A toy's two driven wheels sit in a round carrier that turns under its belly. This piece closes the carrier from below and keeps the axle in. Heights are above the floor; x runs along the axle from the swivel's axis.

- Carrier rim: 44 mm across, lower edge at 5.5 mm. The well around it is 46.6 mm wide at the belly, which is 4 mm up.
- Axle: 2.5 mm, centre at 12 mm, in slots 2.65 mm wide and open downward, in walls at x ±8 to ±9.5.
- Tyres: 24 mm diameter, 5 mm wide, at x ±12.5. They must reach the floor.
- A gear on the axle comes down to 5.9 mm.
- Two carrier bosses at y ±14, mouths at 7.8 mm, take 2.6 x 8 screws with heads 4.9 x 2.2 mm.
- A child may pull one tyre down with 90 N.
- Nothing below the belly but tyres. Yearly need 100,000.

The axle drops into open slots, which makes assembly easy but leaves this cover to hold it. Two posts rise from the disc into the slots and stop just under the axle, so each completes a bearing. A 90 N pull on one tyre puts 90 x 21.2/17.4 = 110 N on the nearer post. Its tip is about 1.46 x 2.36 mm, so that is 32 MPa. The disc is worse off: its 19 mm strip between the windows, held at both screws, carries the same 110 N: 110 x 28/8 = 385 N mm, or 54 MPa. The post also stands 8.7 mm off the screws' line and twists the strip: 110 x 8.7/2 = 480 N mm, or 33 MPa of shear, which makes about 79 MPa in all. ABS yields at about 45 MPa and would not stand the pull, so the cover is made of PA6 with 30% glass, which bears about 100 MPa even when damp. That is only about 1.3 times the stress, so the pull still needs a test.

The disc is 44 mm across and 1.5 mm thick, which leaves 0.4 mm under the gear. Windows of 5.8 x 21.6 mm let the tyres through with 0.4 mm at each side and about 0.7 at each end.

At the screws the disc rises into cups that meet the bosses, so the heads lie 0.1 mm inside the belly. The lower rim is rounded by 0.6 mm to slide over floor edges. It is injection moulded, with its underside in the cavity. The gate is on the strip's centre line, 7 mm from one screw, and cut flush. A gate is a weak spot, and there, a quarter of the way between the screws, the pull hardly bends the strip. No weld line crosses the strip either: in one, the glass would add little strength. Glass also wears the mould, whose steel is hardened for it.

The part in FreeCAD (millimetres):

```python
"""Swivel cover, of PA6 with 30% glass: ABS is too weak for a pull on a tyre."""

import math
import FreeCAD as App
import Part
from FreeCAD import Vector

THIN = 1.5  # small shells and inner pieces
DRAFT = 0.75
SCREW_HEAD_H = 2.2
CLEAR = 2.9
WELL = 5.4
SLEEVE = 8.4
BELLY = 4  # above the floor
SWIVEL_D = 44
WHEEL_D, WHEEL_W, WHEEL_X = 24, 5, 12.5
AXLE_WALL_X, SWIVEL_SCREW_Y = 8, 14
JOURNAL_D = 2.5
RUN = 0.15
AXLE_Z = WHEEL_D / 2


def tan(degrees):
    return math.tan(math.radians(degrees))


def pin(d, start, end, y=0):
    """A round boss or hole along Z: d across, centred on x = 0 at y."""
    return Part.makeCylinder(d / 2, end - start, Vector(0, y, start))


def block(xs, ys, start, end, draft=DRAFT):
    """A rib or pocket along Z: xs and ys at start, narrowing by draft toward end."""
    (x0, x1), (y0, y1), less = sorted(xs), sorted(ys), abs(end - start) * tan(draft)
    if not draft:
        return Part.makeBox(x1 - x0, y1 - y0, abs(end - start), Vector(x0, y0, min(start, end)))
    rims = []
    for d, z in ((0, start), (less, end)):
        rims.append(Part.makePolygon([
            Vector(x0 + d, y0 + d, z),
            Vector(x1 - d, y0 + d, z),
            Vector(x1 - d, y1 - d, z),
            Vector(x0 + d, y1 - d, z),
            Vector(x0 + d, y0 + d, z),
        ]))
    return Part.makeLoft(rims, True, True)


def about(middle, size):
    return middle - size / 2, middle + size / 2


SWIVEL_FLOOR = BELLY + THIN
SWIVEL_SEAT = BELLY + SCREW_HEAD_H + 0.1 + THIN

cover = pin(SWIVEL_D, BELLY, SWIVEL_FLOOR)
cover = cover.makeFillet(0.6, [e for e in cover.Edges if e.BoundBox.ZMax < BELLY + 0.01])

bosses, holes = [], []
for side in (-1, 1):
    holes.append(block(about(side * WHEEL_X, WHEEL_W + 0.8), about(0, 21.6), BELLY, SWIVEL_FLOOR, 0))
    bosses.append(block((side * (AXLE_WALL_X - 0.1), side * (AXLE_WALL_X + THIN)), about(0, JOURNAL_D), SWIVEL_FLOOR, AXLE_Z - (JOURNAL_D + RUN) / 2))
for y in (-SWIVEL_SCREW_Y, SWIVEL_SCREW_Y):
    bosses.append(pin(SLEEVE, SWIVEL_FLOOR, SWIVEL_SEAT, y))
    holes.append(pin(WELL, BELLY, SWIVEL_SEAT - THIN, y))
    holes.append(pin(CLEAR, BELLY, SWIVEL_SEAT, y))

cover = cover.multiFuse(bosses).removeSplitter()
for hole in holes:
    cover = cover.cut(hole)

result = cover.removeSplitter()
Part.show(result)
```
